An antenna plate sits on top of an underwater vehicle, inside a plastic fairing. Design its aftmost support.

Heights are from the hull's axis. The support stands on the rim of an aluminium ring, 343.5 mm in radius and 19.05 mm wide, and carries the plate's underside at 443.65 mm. The plate is 6.35 mm thick and has one 6.6 mm hole on the centre line here. On the way up, the support passes a slot in the skin, 80 mm across the hull and 21.7 mm along it.

Two antennas hang through the plate, 35 mm to each side. Their nuts, 27.7 mm over the corners, fill the top 8 mm under it. Below each hangs a plug of 15.5 mm, down to 403 mm.

A hand line can pull the plate forward with 500 N; assume that this support takes it all. Seawater, four a year.

A forward pull of 500 N at the head bends the support over its 100 mm height. At the foot, 60 mm wide and 12.7 mm thick, that makes 50 N m over 1,613 mm³, or 31 MPa. A weld in 6061 yields at about 110, so one plate set across the hull will do.

The antennas' nuts come within 21 mm of the centre line. The plate therefore tapers from 60 mm at the foot to 36 mm at the head, which leaves about 2 mm beside the nuts and more beside the plugs.

It is cut by laser, with a hollow foot that follows the ring's rim. The rim is wider by 3 mm on each side, which gives the weld a place to lie. The head takes one M6 thread, 16 mm deep, in the edge of the plate. It is tapped after welding, and the antenna plate is clamped on it metal to metal.

CAD program (FreeCAD, mm):

```python
"""Aft sail spacer, drawn lying down: y is the height above the hull's axis, x runs across the hull, and z, the plate's thickness, along it."""

import math
import FreeCAD as App
import Part
from FreeCAD import Vector

PLATE = 12.7
WELD_GAP = 0.15
HULL_R = 350
SKIN = 6
FRAME_R = HULL_R - SKIN - 0.5
SAIL_TOP = 455
SAIL_WALL = 5
foot, head, screws = 30, 18, (0,)  # half widths at foot and head, and the screws across the head
MAST_PLATE = 6.35
MAST_PLATE_Z = SAIL_TOP - SAIL_WALL


def tapped(at, z_dir, m, thread, pitch):
    """The cutter for a tapped hole; at: the mouth, with z_dir out of the work."""
    d = round(m - pitch + 0.01, 1)
    depth = thread + 2.5 * pitch
    down = z_dir * -1
    drill = Part.makeCylinder(d / 2, depth, at, down)
    tip = Part.makeCone(d / 2, 0, 0.3 * d, at + down * depth, down)
    tap = Part.makeCylinder(m / 2, thread, at, down)
    return tap.fuse(drill).fuse(tip).removeSplitter()


UP = Vector(0, 0, 1)

top, r = MAST_PLATE_Z - MAST_PLATE, FRAME_R + WELD_GAP
low = math.sqrt(r**2 - foot**2)

arc = Part.Arc(Vector(-foot, low, 0), Vector(0, r, 0), Vector(foot, low, 0)).toShape()
sides = Part.makePolygon([Vector(foot, low, 0), Vector(head, top, 0), Vector(-head, top, 0), Vector(-foot, low, 0)])
plate = Part.Face(Part.Wire([arc] + sides.Edges)).extrude(UP * PLATE)

for x in screws:
    plate = plate.cut(tapped(Vector(x, top, PLATE / 2), Vector(0, 1, 0), 6, 16, 1))

result = plate.removeSplitter()
Part.show(result)
```
